- Corner support of a low frame under a loaded bookcase cabinet. Four per cabinet, 1,200 a year.
- Heights are from the floor. The cabinet rests on the frame at 132.
- Two rails, 13 mm square, meet the leg at right angles on neighbouring faces, centred on them. They fill the height from 119 to 132.
- Below, a square nut, 14 wide and 6.5 high, has its upper face at 12.5. An M8 stud passes up through it, as high as 26.
- The cabinet wall above is 16 thick. The leg stands flush with its outside and may not show beyond its inside.
- Load: up to 550 N down, and 275 N sideways at the floor when the cabinet is dragged.
- Floors are mopped, so the leg gets wet.

Bending from dragging governs, and it is greatest just under the rails, 119 mm above the floor. I choose square S235 steel tube, 15 mm with a 1.5 mm wall. Its section modulus is about 310 mm³, so the stress is 275 × 119 / 310 = 106 MPa, against a yield of 235.

The leg is 119.5 long, sawn square at both ends, and fills the height from nut to cabinet. The 12 mm bore clears the M8 stud. The nut is 0.5 mm smaller than the tube on every side, which leaves a step for the weld.

Against 13 mm rails, the 15 mm leg stands 1 mm proud on each side. The faces then don't have to line up exactly after welding. Mild steel welds easily, and powder coat protects it from the mop.

CAD program (FreeCAD, mm):

```python
"""Leg. Its lower end lies on z = 0, which is 12.5 above the floor."""

import FreeCAD as App
import Part
from FreeCAD import Vector

BASE_H = 132
LEG = 15
TUBE_R = 2
FOOT_H = 6
TUBE_WALL = 1.5
NUT_H = 6.5
LEG_Z = FOOT_H + NUT_H
LEG_L = BASE_H - LEG_Z


def rounded_bar(size, length, radius):
    """Square bar centred on the Z axis, with its upright edges rounded."""
    bar = Part.makeBox(size, size, length, Vector(-size / 2, -size / 2, 0))
    upright = [
        e for e in bar.Edges
        if abs(e.Vertexes[0].Z - e.Vertexes[1].Z) > length / 2
    ]
    return bar.makeFillet(radius, upright)


bore = rounded_bar(LEG - 2 * TUBE_WALL, LEG_L, TUBE_R - TUBE_WALL)

result = rounded_bar(LEG, LEG_L, TUBE_R).cut(bore)
Part.show(result)
```
